This wall closes the outer side of a machinery skate's roller bay and carries the outer ends of two 40 mm axles, 77 mm either side of its middle and 67.5 mm above the floor, each loaded with 23 kN, or 46 kN when only two of the skate's four rollers touch. It stands between steel end walls 382.6 mm apart, carries a flat cover 152 mm above the floor and four handle brackets on its outside, and lets the axles in from outside until their 64 mm heads lie over it. A straight 6 mm hexagon driver must reach four screws behind it, 54.5 mm either side of the middle at heights of 51.7 and 83.3 mm, before the axles go in; yearly need is 800, for dirty workshop floors.

Two loaded holes in a flat wall suit laser-cut S355 plate, 12.7 mm thick, welded between the end walls. At 46 kN an axle presses on 40 x 11.9 mm, which gives 97 N/mm², well under yield.

The axle holes are bored to 40.2 mm before welding, so there is a little room for what the welding jig leaves. A 0.8 mm lead-in on the outside guides the axle. Four 8 mm holes pass the driver, which is 6.9 mm over its corners. They lie 27.5 mm from the axle centres, so their far edges, at 31.5 mm, hide under the 32 mm radius of the heads.

The lower edge drops to 33 mm above the floor around each axle and leaves 14 mm of steel below the hole. It rises to 42 mm between the axles and 46 mm at the ends, for ground clearance.

The part in build123d (millimetres):

```python
"""Outer wall."""

import math
from build123d import *

LENGTH = 408  # over the front and rear walls
WALL = 12.7
WALL_TOP = 152
WALL_CORNER = 46  # lower edge of the walls at the four corners
INSIDE_Y = LENGTH / 2 - WALL
WELD_GAP = 0.1
SIDE_BOTTOM = 42  # lower edge of a side wall between the axles
LOBE_BOTTOM, LOBE_W, LOBE_RAMP = 33, 44, 22  # the wall reaches lower round each axle
ROLLER_D = 135
AXLE_Y, AXLE_Z = 77, ROLLER_D / 2  # a short wheelbase: the rollers scrub sideways to steer
AXLE_HOLE = 40.2  # in the outer wall, with room for the welding jig
LEAD_IN = 0.8
BOLT_R = 27.5
BOLT_ANGLE = 35
DRIVER_HOLE = 8


def polar(radius, angle):
    return radius * math.cos(math.radians(angle)), radius * math.sin(math.radians(angle))


def mirrored(half):
    """A whole outline from its +x half."""
    return half + [(-x, y) for x, y in reversed(half)]


GEARHEAD_BOLTS = [(s * (AXLE_Y - x), AXLE_Z + y) for s in (-1, 1) for x, y in (polar(BOLT_R, -BOLT_ANGLE), polar(BOLT_R, BOLT_ANGLE))]

with BuildPart() as wall:
    with BuildSketch():
        near, far, end = AXLE_Y - LOBE_W / 2, AXLE_Y + LOBE_W / 2, INSIDE_Y - WELD_GAP
        Polygon(*mirrored([(near - LOBE_RAMP, SIDE_BOTTOM), (near, LOBE_BOTTOM), (far, LOBE_BOTTOM), (far + LOBE_RAMP, WALL_CORNER), (end, WALL_CORNER), (end, WALL_TOP)]), align=None)
    extrude(amount=WALL)
    with Locations(*[Plane((x, AXLE_Z, 0), z_dir=(0, 0, -1)) for x in (-AXLE_Y, AXLE_Y)]):
        CounterSinkHole(AXLE_HOLE / 2, AXLE_HOLE / 2 + LEAD_IN, counter_sink_angle=90)  # the axles go in from outside
    with Locations(*GEARHEAD_BOLTS):
        Hole(DRIVER_HOLE / 2)

result = wall.part
```
